Design the lower half of the electronics hull of a spraying drone. It keeps spray out and carries only the upper half with its lid and a 75 g camera. Datum: hull centre at the height of the arm axes, nose -y, z up, mm.

Interfaces:
- Upper half: meets this part at z = 0 on an octagon, from the centre: sides 140, nose 161, tail 172, corners 161. Screws come from above at (±22, ±148).
- Frame plate: underside at z = -27; octagon 134.5, 155.5, 166.5, 155.5. Screws come down through it at (±49, ±148), and it has 8.5 holes at (±22, ±148).
- A foam ring under the plate, 3.5 wide and 2.4 high as fitted.
- Four arm tubes on the diagonals, in rubber collars for 45 holes centred at z = 0.
- Leg sockets pass down from the plate, out to (±128, ±82).
- A battery below, top at z = -58.5.
- Under the plate, in open air: a heat sink over x ±39 and y -136 to -70, down to z = -39, and a breather 41 across flats at (0, 103), down to z = -38.

Screws are 2.9 mm thread-forming. Chemicals, IP65, 300 a year.

A tub with posts, a rim and a seal land in one piece suits injection moulding. Glass-filled nylon holds thread-forming screws and stays stiff. Walls are 2.8 mm with 3 degrees of draft.

The underside is at z = -40, which leaves 18.5 mm above the battery. The floor is open to 130 mm at the sides and 149 mm at the corners, so the leg sockets pass, and to 140 mm at nose and tail, so the heat sink and the breather reach the air. Round that opening stands a coaming whose top is at z = -29.4; the plate is 2.4 mm above it and squeezes the foam ring.

Four posts end under the plate at z = -27. Four taller columns pass through the plate's holes up to z = 0 and take the upper half's screws. They are cored from below, since solid columns would sink and warp. Pilot holes are 2.4 mm, 9 mm deep.

At the joint a 2 mm lip, set 1.6 mm in from the outside, locates the upper half and makes spray turn a corner. It stops at the arm collars. With 0.2 mm of play the lap alone isn't tight to IP65, so silicone sealant must go into it and round the collars at assembly. Grooves 1.3 mm deep rib the nose, tail and corner faces.

CAD program (build123d, mm):

```python
"""Lower shell. The ribbed tub under the arms; z = 0 at the arms' height."""

from math import cos, radians, sin, sqrt, tan
from build123d import *

ARM_Z = 527  # arm axes above the floor
ARM_BEARINGS = (-45, 45, 135, 225)  # the four arm tubes, in degrees from +x, anticlockwise seen from above
PILOT_D, PILOT_DEPTH = 2.4, 9  # for 2.9 mm thread-forming screws
PLATE_T, SEAT_H = 2, 25
DECK_Z = ARM_Z - SEAT_H  # top of the lower plate
BELLY_Z = DECK_Z - PLATE_T
SHELL_PLAN = (140, 161, 172, 161)  # half width, nose, tail, across the corners, at the arms' height
SHELL_FROM = 487
SHELL_WALL = 2.8
SHELL_DRAFT = 3
SHELL_FILLET = 9
FLOOR_OPENING = (130, 140, 140, 149)
COLLAR_HOLE, COLLAR_D = 45, 50
COLUMNS = [(x, y) for x in (-22, 22) for y in (-148, 148)]
POSTS = [(x, y) for x in (-49, 49) for y in (-148, 148)]
BOSS_D = 7
SEAM_H, SEAM_SKIRT, SEAM_PLAY = 2, 1.4, 0.2  # the upper shell's rim laps over a lip on the lower
GROOVE_DEPTH = 1.3
SEAL_GAP = 2.4
COAMING_W = 2.6
ON = (Align.CENTER, Align.CENTER, Align.MIN)
UNDER = (Align.CENTER, Align.CENTER, Align.MAX)
TO_X = Rot(0, 90, 0)
BOTH = (1, -1)


def outline(points, plane=Plane.XY, radius=0):
    """A polygon on a plane, with rounded corners if a radius is given."""
    area = sum(a[0] * b[1] - a[1] * b[0] for a, b in zip(points, points[1:] + points[:1]))
    with BuildSketch(plane) as sketch:
        Polygon(*(points if area > 0 else points[::-1]), align=None)
        if radius:
            fillet(sketch.vertices(), radius)
    return sketch.sketch


def octagon(plan, inset=0, z=0, radius=SHELL_FILLET):
    """The body's eight-sided plan, drawn in by inset."""
    side, nose, tail, corner = (size - inset for size in plan)
    reach = corner * sqrt(2)
    half = [(reach - nose, -nose), (side, side - reach), (side, reach - side), (reach - tail, tail)]
    return outline(half + [(-x, y) for x, y in half[::-1]], Plane.XY.offset(z), radius)


def peg(d, height, draft=1, mode=Mode.ADD):
    """A drafted boss or core pin from the current locations, upward or (negative height) downward."""
    tip = d / 2 - abs(height) * tan(radians(draft))
    if height > 0:
        Cone(d / 2, tip, height, align=ON, mode=mode)
    else:
        Cone(tip, d / 2, -height, align=UNDER, mode=mode)


def at_z(points, z):
    return [(x, y, z) for x, y in points]


def facet(point, bearing, elevation, side=1):
    b, e = radians(bearing), radians(elevation)
    return Plane((side * point[0], *point[1:]), z_dir=(side * sin(b) * cos(e), -cos(b) * cos(e), sin(e)))


def shell_inset(z):
    return abs(z - ARM_Z) * tan(radians(SHELL_DRAFT))


def shell_body(z, inset=0):
    """The drafted octagon from the arms' height to z."""
    with BuildPart() as body:
        loft([octagon(SHELL_PLAN, inset + shell_inset(h), h - ARM_Z, SHELL_FILLET - inset - shell_inset(h)) for h in (ARM_Z, z)], ruled=True)
    return body.part


def shell_face(reach, bearing):
    """The lower shell's outer face on that bearing from the nose: x across, y up from the arms' height."""
    b = radians(bearing)
    normal = facet((0, 0, 0), bearing, -SHELL_DRAFT).z_dir
    return Plane((reach * sin(b), -reach * cos(b), 0), x_dir=(cos(b), sin(b), 0), z_dir=normal)


def collar_seats():
    with BuildPart() as seats:
        for bearing in ARM_BEARINGS:
            with Locations(Rot(0, 0, bearing) * Pos(SHELL_PLAN[3], 0, 0) * TO_X):
                Cylinder(COLLAR_HOLE / 2, 20)
    return seats.part


def seam_lip():
    """The lower shell's lip, which stops at the arm collars."""
    inset = SEAM_SKIRT + SEAM_PLAY
    with BuildSketch() as lip:
        add(octagon(SHELL_PLAN, inset, radius=SHELL_FILLET - inset))
        add(octagon(SHELL_PLAN, SHELL_WALL, radius=SHELL_FILLET - SHELL_WALL), mode=Mode.SUBTRACT)
        with PolarLocations(SHELL_PLAN[3], len(ARM_BEARINGS), ARM_BEARINGS[0]):
            Rectangle(20, COLLAR_D + 2, mode=Mode.SUBTRACT)
    return lip.sketch


bottom, floor = SHELL_FROM - ARM_Z, SHELL_FROM + SHELL_WALL - ARM_Z
low, coaming = bottom - 2, BELLY_Z - SEAL_GAP - ARM_Z
rib = lambda x, w, top: [(x - w / 2 - 0.4, low), (x + w / 2 + 0.4, low), (x + w / 2, top), (x - w / 2, top)]
nose = [rib(8 * k, 4.6, -11) for k in range(-3, 4)]
nose += [[(s * 35, low), (s * 63, low), (s * 62, -3), (s * 52, -3), (s * 36, -18)] for s in BOTH]
corner = [rib(9.5 * k, 4.6, -27 + abs(k) * 2) for k in (-1.5, -0.5, 0.5, 1.5)]
corner += [rib(s * 41, 19, -4) for s in BOTH]
with BuildPart() as shell:
    add(shell_body(SHELL_FROM))
    add(shell_body(SHELL_FROM + SHELL_WALL, SHELL_WALL), mode=Mode.SUBTRACT)
    extrude(octagon(FLOOR_OPENING, -COAMING_W, floor, SHELL_FILLET + COAMING_W), coaming - floor, taper=1)
    extrude(octagon(FLOOR_OPENING, z=bottom), coaming - bottom, taper=-1, mode=Mode.SUBTRACT)
    faces = [(SHELL_PLAN[1], 0, nose), (SHELL_PLAN[2], 180, nose[:7])] + [(SHELL_PLAN[3], b + 90, corner) for b in ARM_BEARINGS]
    for reach, bearing, grooves in faces:
        extrude([outline(g, shell_face(reach, bearing)).face() for g in grooves], GROOVE_DEPTH, both=True, mode=Mode.SUBTRACT)
    add(collar_seats(), mode=Mode.SUBTRACT)
    extrude(seam_lip(), SEAM_H)
    with Locations(*at_z(COLUMNS, floor)):  # the upper shell is screwed to these
        peg(BOSS_D + 1, -floor)
    with Locations(*at_z(COLUMNS, 0)):
        peg(PILOT_D, -PILOT_DEPTH, 0.5, Mode.SUBTRACT)
    with Locations(*at_z(COLUMNS, bottom)):
        peg(4.8, -bottom - PILOT_DEPTH - 3, mode=Mode.SUBTRACT)
    with Locations(*at_z(POSTS, floor)):  # and these to the lower plate
        peg(BOSS_D, BELLY_Z - ARM_Z - floor)
    with Locations(*at_z(POSTS, BELLY_Z - ARM_Z)):
        peg(PILOT_D, -PILOT_DEPTH, 0.5, Mode.SUBTRACT)

result = shell.part
```
